- Carries the free-running wheel where a stair climber's track bends from the ground run up to the nose.
- Datum: the middle of the wheel.
- Two frame plates, 6 mm thick, have inner faces at ±40 mm and a 9 mm hole each on the axis. The outer one is countersunk and must stay flush.
- Two ball bearings with 15 mm bores are centred at ±29.5 mm.
- The wheel set is built first, then slid up between the plates from below.
- When a stair edge lies right under the wheel, half the laden machine's weight and the pull of the track press on it together: up to 3.8 kN at peak drive torque.
- The axle stands still; water and road dirt reach it.
- 600 are needed a year.

The wheel arrives between the plates as a finished set, so the axle cannot pass through them. It ends flush with both, at 80 mm, and is held by an M8 screw through each plate. This also ties the plates together at the bend.

The diameter is 14.98 mm, which lets the 15 mm bearing rings slide on by hand. Each end is tapped M8, 17 mm deep, so the thread reaches under the bearings. That is the weakest section: 1.9 kN on a 10.5 mm lever gives 20 Nm, or about 66 MPa with the 8 mm hole taken out.

C45 leaves ample reserve for knocks on stair edges. The part is turned from bar with 0.5 mm chamfers to start the bearings, and plated against rust.

CAD program (CadQuery, mm):

```python
"""Bend axle. Side plate and cheek are welded over a gauge of this length."""

import cadquery as cq

BEAM_HALF = 40
THREADS = {3: (0.5, 3.4, 2), 4: (0.7, 4.5, 2.5), 5: (0.8, 5.5, 3), 6: (1, 6.6, 4), 8: (1.25, 9, 5), 10: (1.5, 11, 6)}


def tap(z, thread, depth):
    """Blind tapped holes, drilled three pitches deeper."""
    pitch = THREADS[thread][0]
    core = round(thread - pitch, 1)
    bottom = z - depth - 3 * pitch
    return (
        cq.Workplane("XZ")
        .moveTo(0, z)
        .lineTo(thread / 2, z)
        .lineTo(thread / 2, z - depth)
        .lineTo(core / 2, z - depth)
        .lineTo(core / 2, bottom)
        .lineTo(0, bottom - 0.3 * core)
        .close()
        .revolve(360, (0, 0), (0, 1))
    )


half = BEAM_HALF

axle = cq.Workplane("XY").circle(14.98 / 2).extrude(half, both=True)
axle = axle.faces("<Z or >Z").edges().chamfer(0.5)

hole = tap(half, 8, 17)
axle = axle.cut(hole).cut(hole.mirror("XY"))

result = axle
```
